- Turns the drive of a robot's tool flange round a right angle, at equal speed. Two pairs are needed, and one part should serve all four places: 1,200 a year.
- Datum: the point where the two axes cross.
- Three places have two bearings of 15 mm bore: the first at 38 to 47; the second at 66 to 75 in two places, and at 64 to 71 in one, where a DIN 471 circlip must hold it. In the fourth place a sleeve of 15 mm bore grips the shaft from 38 on.
- Beyond 75 come splined sleeves and gears, 18 teeth, module 0.7, ending at 100. Two of these gears are kept on by an M5 screw in the shaft's end.
- A larger gear begins 24 mm from the datum. Behind it the shaft passes a 25 mm bore. In the same place a 28 mm shaft on the other axis ends 14 mm from the datum. The head must pass a 46 mm bore.
- The mesh must be adjustable at assembly.
- Torque 20.3 N m peak, reversing, 2,200 rpm, greased.

Gear and shaft are one piece, since there is no room for a joint between them. The head has 16 straight teeth of module 2.5 at 45°, is 43 mm across and ends 23 mm from the crossing point, just short of the larger gear. It begins at 15 mm, 1 mm clear of the 28 mm shaft.

Behind it a 19 mm neck ends at 37.5. That leaves 0.5 mm for a shim against the first bearing or the sleeve, and the shim's thickness sets the mesh. The ground 15 mm seat runs on to 75, so either second bearing fits. In a sharp corner at the neck, which a grinding wheel can't reach, the shim would not lie flat. So the seat begins with an undercut 2 mm wide and 0.2 mm deep, which leaves the first bearing 7.5 of its 9 mm. The circlip's groove at 71 is used in one place and does no harm in the others. At 1.1 mm wide it would take the 1 mm circlip only with shims up to 0.6 mm: a thicker one draws the groove under the bearing. So the groove runs from 71 to 72.4, which allows shims up to 0.8 mm; a second shim, between bearing and circlip, takes up the slack, which is 0.4 mm when the first shim is 0.5 mm.

The spline fills the last 15 mm, with an M5 thread in its end. The 10.6 mm relief before it is the weakest section: 16 × 20,300 / (π × 10.6³) = 87 MPa in shear.

16MnCr5 gives hard teeth and spline over a tough core. The shaft is turned, its bevel teeth are milled, and case-hardening stops short of the thread.

The model, in CadQuery:

```python
"""Bevel shaft."""

import math
import cadquery as cq

PITCH = {5: 0.8}
BEARINGS = {"6002": (15, 32, 9)}
CIRCLIPS = {15: (14.3, 18.7, 1)}  # DIN 471: groove, outside, thickness
SHIM_T = 0.5
WRIST_SPLINE = (0.7, 18, 0.01)  # module, count, backlash
SMALL_MITRE = (2.5, 16, 0.035)
MITRE_TOE, MITRE_BACK = 15, 23  # toe and back: from the apex
BEVEL_SEATS, BEVEL_CLIP, BEVEL_END = (38, 66), 71, 100  # from the apex
UNDERCUT_L, UNDERCUT_DEPTH = 2, 0.2  # the grinding wheel runs out in it, and the shim lies flat
CLIP_PLAY = 0.4  # the groove moves with the shaft, whose shim may be up to 0.8


def tight(d):
    """The radius of a k6 seat."""
    return (d + 0.011) / 2


def turn(profile):
    """Revolves (radius, z) points about z."""
    return cq.Workplane("XZ").polyline(profile).close().revolve(360, (0, 0, 0), (0, 1, 0))


def tapped(thread, depth):
    """The tool of a tapped hole that goes down from the origin."""
    pitch = PITCH[thread]
    r, deep = round(thread - pitch, 1) / 2, depth + 3 * pitch
    return turn([(0, -deep - 0.6 * r), (r, -deep), (r, -depth), (thread / 2, -depth), (thread / 2, 0), (0, 0)])


def polar(radius, angle):
    return radius * math.cos(angle), radius * math.sin(angle)


def half_tooth(module, count, backlash, radius):
    """Half the angle that an involute tooth of 20 degrees takes at a radius."""
    pitch_r, pressure = module * count / 2, math.radians(20)
    roll = math.acos(min(1, pitch_r * math.cos(pressure) / radius))
    return (math.pi * module / 2 - backlash) / (2 * pitch_r) + math.tan(pressure) - pressure - math.tan(roll) + roll


def tip_r(teeth):
    module, count, _ = teeth
    return module * (count / 2 + 1)


def root_r(teeth):
    module, count, _ = teeth
    return module * (count / 2 - 1.25)


def tooth_gaps(teeth, z0, z1):
    """The ring that a hob takes out of a blank. A tooth stands on x."""
    module, count, _ = teeth
    pitch_r, step = module * count / 2, 2 * math.pi / count
    root, over = root_r(teeth), tip_r(teeth) + 0.1 * module
    low = pitch_r * math.cos(math.radians(20))

    def spot(radius, side, tooth):
        return polar(radius, tooth * step + side * half_tooth(*teeth, radius))

    ring = cq.Workplane("XY", origin=(0, 0, z0)).circle(over + 1).moveTo(*spot(root, -1, 0))
    for k in range(count):
        if k:
            ring = ring.lineTo(*spot(root, -1, k))
        ring = (
            ring.lineTo(*spot(low, -1, k))
            .threePointArc(spot(pitch_r, -1, k), spot(over, -1, k))
            .lineTo(*spot(over, 1, k))
            .threePointArc(spot(pitch_r, 1, k), spot(low, 1, k))
            .lineTo(*spot(root, 1, k))
        )
    return ring.close().extrude(z1 - z0)


def bevel_blank(gear, toe, back):
    """Toe, tip and heel of the turned head."""
    module, count, _ = gear
    pitch_r = module * count / 2
    x = pitch_r + 0.8 * module / math.sqrt(2)
    z = 2 * pitch_r - x
    return [(x * toe / z, toe), (x, z), (x, z + 1), (x + z + 1 - back, back)]


def bevel_gap(gear):
    """The gap on x between two teeth. All its lines run to the apex."""
    module, count, backlash = gear
    unrolled = count * math.sqrt(2)  # teeth of the back cone, unrolled

    def spot(height, side):
        radius = module * (unrolled / 2 + height)
        return polar(radius, side * (math.pi / unrolled - half_tooth(module, unrolled, backlash, radius)))

    back_cone = cq.Plane(origin=(0, 0, module * count), xDir=(1, 0, -1), normal=(1, 0, 1))
    gap = (
        cq.Workplane(back_cone)
        .moveTo(*spot(-1, 1))
        .threePointArc(spot(0, 1), spot(0.9, 1))
        .lineTo(*spot(0.9, -1))
        .threePointArc(spot(0, -1), spot(-1, -1))
        .close()
        .val()
    )
    ends = [gap.transformGeometry(cq.Matrix([[f, 0, 0, 0], [0, f, 0, 0], [0, 0, f, 0]])) for f in (0.6, 1.15)]
    return cq.Workplane(obj=cq.Solid.makeLoft(ends, True))


SPLINE_R, RELIEF_R = tip_r(WRIST_SPLINE), root_r(WRIST_SPLINE) - 0.125
RELIEF_L = 10
BEVEL_COLLAR = BEVEL_SEATS[1] + BEARINGS["6002"][2]
SEAT_R = tight(15)
SHOULDER = BEVEL_SEATS[0] - SHIM_T
GROOVE_R, GROOVE_END = CIRCLIPS[15][0] / 2, BEVEL_CLIP + CIRCLIPS[15][2] + CLIP_PLAY

shaft = turn([
    *bevel_blank(SMALL_MITRE, MITRE_TOE, MITRE_BACK),
    (9.5, MITRE_BACK),
    (9.5, SHOULDER),
    (SEAT_R - UNDERCUT_DEPTH, SHOULDER),
    (SEAT_R - UNDERCUT_DEPTH, SHOULDER + UNDERCUT_L),
    (SEAT_R, SHOULDER + UNDERCUT_L),
    (SEAT_R, BEVEL_CLIP),
    (GROOVE_R, BEVEL_CLIP),
    (GROOVE_R, GROOVE_END),
    (SEAT_R, GROOVE_END),
    (SEAT_R, BEVEL_COLLAR),
    (RELIEF_R, BEVEL_COLLAR),
    (RELIEF_R, BEVEL_COLLAR + RELIEF_L),
    (SPLINE_R, BEVEL_COLLAR + RELIEF_L),
    (SPLINE_R, BEVEL_END - 0.5),
    (SPLINE_R - 0.5, BEVEL_END),
    (0, BEVEL_END),
    (0, MITRE_TOE),
])
shaft = shaft.cut(tapped(5, 12).translate((0, 0, BEVEL_END)))
shaft = shaft.cut(tooth_gaps(WRIST_SPLINE, BEVEL_COLLAR + RELIEF_L, BEVEL_END))

gap = bevel_gap(SMALL_MITRE)
mitre_count = SMALL_MITRE[1]
for k in range(mitre_count):
    shaft = shaft.cut(gap.rotate((0, 0, 0), (0, 0, 1), (k + 0.5) * 360 / mitre_count))

result = shaft
```
